- Moving half of a brace's right ankle hinge: a cord pulls it, and it turns the shoe frame toes-up.
- Datum: pivot axis, x forward, y up, z outward from its inner face; mm.
- Pivot: polymer bush 8 × 9 × 4.5, pressed in, with its flange 13 × 0.5 on the inner face; a thrust washer 11.5 across runs on the outer face.
- Cord: 1.2 rope at z 2.7, lever 15, leaving at 58° from +x toward the rear. It ends in a barrel 4 × 3.2 and pulls 180 N at most.
- Shoe frame: flat seats at z 2 with shoulders at y -31.6; inward of z 2 its top is at y -13.5; countersunk M3 screws at (-12.5, -27) and (15.5, -27), up to 384 N each.
- End stops: a fixed plate from z -0.5 to -2.5 has a notch from 12° to 129°, radius 10 to 18, with a groove behind it down to z -2.9. Travel is 40° anticlockwise and 55° clockwise from rest. A stop takes 720 N.
- A fixed cover leaves z 4.9 under its roof, which reaches down to y -8.3 ahead of x -6; behind that its edge slants up to y 2 at x -16. Its wall leaves radius 18.4 and starts at y -2.6 ahead of the axis, at y 2 behind it. Its screw boss, 8.4 across at (-16.2, 11), comes in to radius 15.4.
- Rain, grit; 5,000 a year.

Stop, flange and drum lie in three planes within a few millimetres, with the arm in the drum's. Die-casting in A380 makes them in one piece, with 1.5° draft; only the 9 mm bore is reamed afterwards.

The drum's radius is 14.4 mm, so the middle of the cord runs at 15 mm. A flange out to 17.9 mm keeps the cord from slipping inward. The barrel sits in a pocket at -4°, which leaves the cord 22° of wrap even with the toes fully up.

The stop lug fills 22° of the notch, the 117° opening less 95° of travel. It is about 5.5 × 6.5 mm, so 720 N shears it at 20 MPa.

Below the hub a 2.5 mm tang forks to the two screws, 28 mm apart, and each foot stands over a shoulder of the frame. A pocket cores the drum so that it is not a thick lump. The sector is 4.5 mm thick under the cover.

The model, in CadQuery:

```python
"""Right sector."""

import math
import cadquery as cq

TOES_UP = 40
CORD_D = 1.2
CORD_SLOT = 1.6
NIPPLE_D, NIPPLE_L, NIPPLE_R = 4, 3.2, 14.6  # the last from the ankle axis
BUSH_D = 9
LUG_FROM = 67
LUG_TO = 89
LUG_IN = 11
LUG_OUT = 17.5
LUG_H = 2.6
SECTOR_T, SECTOR_HUB, SECTOR_R = 4.5, 10, 17.9
DRUM_END, DRUM_END_R, FLANGE_END = 115, 4.6, 91
DRUM_POCKET_R, DRUM_POCKET_W, DRUM_POCKET_ARC = 9.3, 5, (18, 112)
CORD_R, CORD_ANGLE = 15, 58  # the cord leaves the sector here
LOBE_ANGLE, NIPPLE_ANGLE, GUARD_ANGLE = -17, -4, CORD_ANGLE - TOES_UP
TANG_T, TANG_ROOT, TANG_FOOT, TANG_ARCH = 2.5, -13.4, -31.5, -23
SECTOR_PARTING = SECTOR_T - TANG_T
TANG = [(-SECTOR_HUB, 0, 0), (-SECTOR_HUB, TANG_ROOT, 6), (-21, TANG_FOOT, 3), (-9, TANG_FOOT, 2), (0, TANG_ARCH, 6), (12.5, TANG_FOOT, 2), (27, TANG_FOOT, 3), (SECTOR_HUB, -15.5, 4), (SECTOR_HUB, -SECTOR_HUB, 0)]
TANG_SCREWS = [(-12.5, -27), (15.5, -27)]
TANG_BOSS, TANG_BOSS_AT, TANG_BOSS_H = (14, 9, 4.2), -19, 0.6
M3_CLEAR, M3_SINK = 3.4, 6.72  # for ISO 10642 heads
CAST_DRAFT = 1.5


def sin(degrees):
    return math.sin(math.radians(degrees))


def cos(degrees):
    return math.cos(math.radians(degrees))


def polar(radius, degrees):
    return cq.Vector(radius * cos(degrees), radius * sin(degrees))


def tangent(a, ra, b, rb):
    """The line that runs from one circle to the next; a positive radius is passed turning left."""
    gap = b - a
    heading = math.degrees(math.atan2(gap.y, gap.x) - math.asin((rb - ra) / gap.Length))
    return a + polar(ra, heading - 90), b + polar(rb, heading - 90)


def rounded(path, corners):
    """Continues a path from the first to the last of the corners (x, y, radius)."""
    points = [cq.Vector(x, y) for x, y, _ in corners]
    for i in range(1, len(corners) - 1):
        corner, radius = points[i], corners[i][2]
        back = (points[i - 1] - corner).normalized()
        ahead = (points[i + 1] - corner).normalized()
        half = back.getAngle(ahead) / 2
        start = corner + back * (radius / math.tan(half))
        middle = corner + (back + ahead).normalized() * (radius / math.sin(half) - radius)
        end = corner + ahead * (radius / math.tan(half))
        path = path.lineTo(start.x, start.y).threePointArc(middle, end)
    return path.lineTo(points[-1].x, points[-1].y)


def sector_outline(rim_end, foot):
    """The outline of hub, drum and foot at the parting, with a rim that runs from the nipple's lobe to that angle."""
    drum = CORD_R - CORD_D / 2
    a, b = tangent(polar(drum - DRUM_END_R, DRUM_END), DRUM_END_R, cq.Vector(0, 0), SECTOR_HUB)
    start, d = polar(drum, rim_end), polar(SECTOR_R, LOBE_ANGLE)
    path = (
        cq.Workplane("XY", origin=(0, 0, SECTOR_PARTING))
        .moveTo(start.x, start.y)
        .radiusArc(polar(drum, DRUM_END), -drum)
        .radiusArc(a, -DRUM_END_R)
        .lineTo(b.x, b.y)
        .radiusArc((-SECTOR_HUB, 0), -SECTOR_HUB)
    )
    return (
        rounded(path, foot)
        .lineTo(d.x, d.y)
        .radiusArc(polar(SECTOR_R, rim_end), -SECTOR_R)
        .close()
    )


def sector_skin():
    """The drum that the cord pulls, a lobe for its nipple, a flange beside it with the stop lug, and the forked tang that is screwed to the shoe frame"""
    root = [(-SECTOR_HUB, 0, 0), (-SECTOR_HUB, TANG_ROOT, 1), (SECTOR_HUB, TANG_ROOT, 1), (SECTOR_HUB, -SECTOR_HUB, 0)]  # ends just above the shoe frame's top
    flange = sector_outline(FLANGE_END, root).extrude(-SECTOR_PARTING, taper=CAST_DRAFT)  # widest at the parting
    tang = sector_outline(GUARD_ANGLE, TANG).extrude(TANG_T, taper=CAST_DRAFT)

    length, width, radius = TANG_BOSS
    boss = (
        cq.Workplane("XY", origin=(0, TANG_BOSS_AT, SECTOR_T))
        .placeSketch(cq.Sketch().rect(length, width).vertices().fillet(radius))
        .extrude(TANG_BOSS_H, taper=45)
    )

    corners = [(LUG_IN, LUG_FROM), (LUG_OUT, LUG_FROM), (LUG_OUT, LUG_TO), (LUG_IN, LUG_TO), (LUG_IN, LUG_FROM)]
    lug = (
        cq.Workplane("XY")
        .placeSketch(cq.Sketch().polygon([polar(*corner) for corner in corners]).vertices().fillet(0.5))
        .extrude(-LUG_H, taper=CAST_DRAFT)
    )
    return flange.union(tang).union(boss).union(lug)


def slot_arc(z, radius, start, end, width):
    """The outline of a round-ended slot along an arc."""
    inner, outer, middle = radius - width / 2, radius + width / 2, (start + end) / 2
    first = polar(outer, start)
    return (
        cq.Workplane("XY", origin=(0, 0, z))
        .moveTo(first.x, first.y)
        .threePointArc(polar(outer, middle), polar(outer, end))
        .threePointArc(polar(radius, end) + polar(width / 2, end + 90), polar(inner, end))
        .threePointArc(polar(inner, middle), polar(inner, start))
        .threePointArc(polar(radius, start) + polar(width / 2, start - 90), first)
        .wire()
        .val()
    )


def slot_core(radius, start, end, width):
    """A drafted core for a curved slot, from the parting up."""
    height = TANG_T + 0.3
    flare = 2 * height * math.tan(math.radians(CAST_DRAFT))
    return cq.Solid.makeLoft(
        [
            slot_arc(SECTOR_PARTING, radius, start, end, width),
            slot_arc(SECTOR_PARTING + height, radius, start, end, width + flare),
        ],
        True,
    )


# a pocket that cores the drum, and the nipple's pocket with the cord's groove
nipple_at = polar(NIPPLE_R, NIPPLE_ANGLE)
nipple_pocket = (
    cq.Workplane("XY", origin=(nipple_at.x, nipple_at.y, SECTOR_T - NIPPLE_L))
    .circle(NIPPLE_D / 2 + 0.08)
    .extrude(NIPPLE_L + 0.3, taper=-CAST_DRAFT)
)
cord_groove = slot_core(CORD_R + 0.1, NIPPLE_ANGLE + 2, GUARD_ANGLE + 2, CORD_SLOT)
drum_pocket = slot_core(DRUM_POCKET_R, *DRUM_POCKET_ARC, DRUM_POCKET_W)

sector = sector_skin().cut(nipple_pocket).cut(cord_groove).cut(drum_pocket)

result = (
    sector.copyWorkplane(cq.Workplane("XY", origin=(0, 0, SECTOR_T)))
    .pushPoints(TANG_SCREWS)
    .cskHole(M3_CLEAR, M3_SINK, 90)
    .pushPoints([(0, 0)])
    .hole(BUSH_D)
)
```
